- Closes the parasol hole in a garden table when no parasol is up.
- It sits in a soft plastic ring. From the ring's flat upper face, the bore starts at 47 mm across and narrows evenly to 45.5 mm at 17.5 mm down. The flat face is about 61 mm across.
- It must not drop through, rattle or blow out, yet come out without tools, with a fingernail or a push from below.
- It should lie low, so that plates and dishes can slide near it.
- The only load is the hand that removes it.
- Years of sun and summer heat.
- 50,000 a year, as cheap as possible.

A flange keeps it from falling through, and friction keeps it in. Both come in one moulding of UV-stable polyethylene (LDPE).

The flange is 50 mm across, so it rests on the ring with 1.5 mm all round, and only 1.6 mm thick, so it lies low.

Below it hangs a 12 mm skirt that tapers by 1 degree a side, while the bore tapers by about 2.5. At the flange the skirt has 0.1 mm of play; toward its tip the bore catches up and squeezes it by about 0.2 mm a side. Four slits, 2 mm wide, let the skirt give way, so a hand can push it in and lift it out. The tip is rounded to find the bore.

The weak point is creep: after hot summers the 0.2 mm may fade. The plug then sits loose. Its flange still keeps it from dropping through, but nothing keeps it from rattling or blowing out: it weighs about 5 g, so some 28 Pa under the 47 mm bore lifts it, the full pressure of a 7 m/s wind.

So the skirt must hook under the ring instead of squeezing the bore. It must grow to 20 mm, slits included, and taper with the bore at 0.1 mm of play. Just below the ring's lower edge, where the bore is 45.5 mm, it needs a bead 46.5 mm across, which catches by 0.5 mm a side. The bead's upper side slopes at about 30 degrees to the plug's axis and touches that edge, so the plug sits snug, yet slips free when pushed or pulled. Hardly strained at rest, the hook has little to lose to creep. Whether a fingernail is still enough must be tried on the first mouldings. The model below still has the short, plain skirt.

The model, in FreeCAD:

```python
"""Centre plug."""

from math import radians, tan
import FreeCAD as App
import Part
from FreeCAD import Vector

DRAFT = 1  # of the mouldings
SLIT = 2  # in their springy sleeves and skirts
RING_D = 64
RING_BORE = 47
PLUG_D, PLUG_T = 50, 1.6
PLUG_SKIRT, PLUG_PLAY, PLUG_FINGERS = 12, 0.1, 4


def slits(length, fingers):
    # Slits down from z = 0 part a sleeve or skirt into springy fingers
    top = SLIT / 2
    bottom = top + length * tan(radians(DRAFT))
    points = [(-top, 0), (-bottom, -length), (bottom, -length), (top, 0), (-top, 0)]
    profile = Part.Face(Part.makePolygon([Vector(0, y, z) for y, z in points]))
    slit = profile.extrude(Vector(RING_D / 2, 0, 0))
    return [slit.rotated(Vector(0, 0, 0), Vector(0, 0, 1), i * 360 / fingers) for i in range(fingers)]


# The flange lies on the ring. The slit skirt has less draft than the ring's bore, so its tip sticks there by friction
root, taper = RING_BORE / 2 - PLUG_PLAY, PLUG_SKIRT * tan(radians(DRAFT))
points = [(0, PLUG_T), (0, 0), (root - PLUG_T, 0), (root - PLUG_T + taper, -PLUG_SKIRT), (root - taper, -PLUG_SKIRT),
          (root, 0), (PLUG_D / 2, 0), (PLUG_D / 2 - 0.05, PLUG_T), (0, PLUG_T)]
profile = Part.Face(Part.makePolygon([Vector(x, 0, z) for x, z in points]))
plug = profile.revolve(Vector(0, 0, 0), Vector(0, 0, 1), 360)

# Round the flange's top edge and the outer edge of the skirt's tip
circles = [e for e in plug.Edges if isinstance(e.Curve, Part.Circle)]
flange_edge = max(circles, key=lambda e: e.Curve.Center.z)
tip_edge = min(circles, key=lambda e: (round(e.Curve.Center.z, 3), -e.Curve.Radius))
plug = plug.makeFillet(PLUG_T / 2, [flange_edge, tip_edge])
plug = plug.cut(slits(PLUG_SKIRT, PLUG_FINGERS)).removeSplitter()

result = plug
Part.show(result)
```
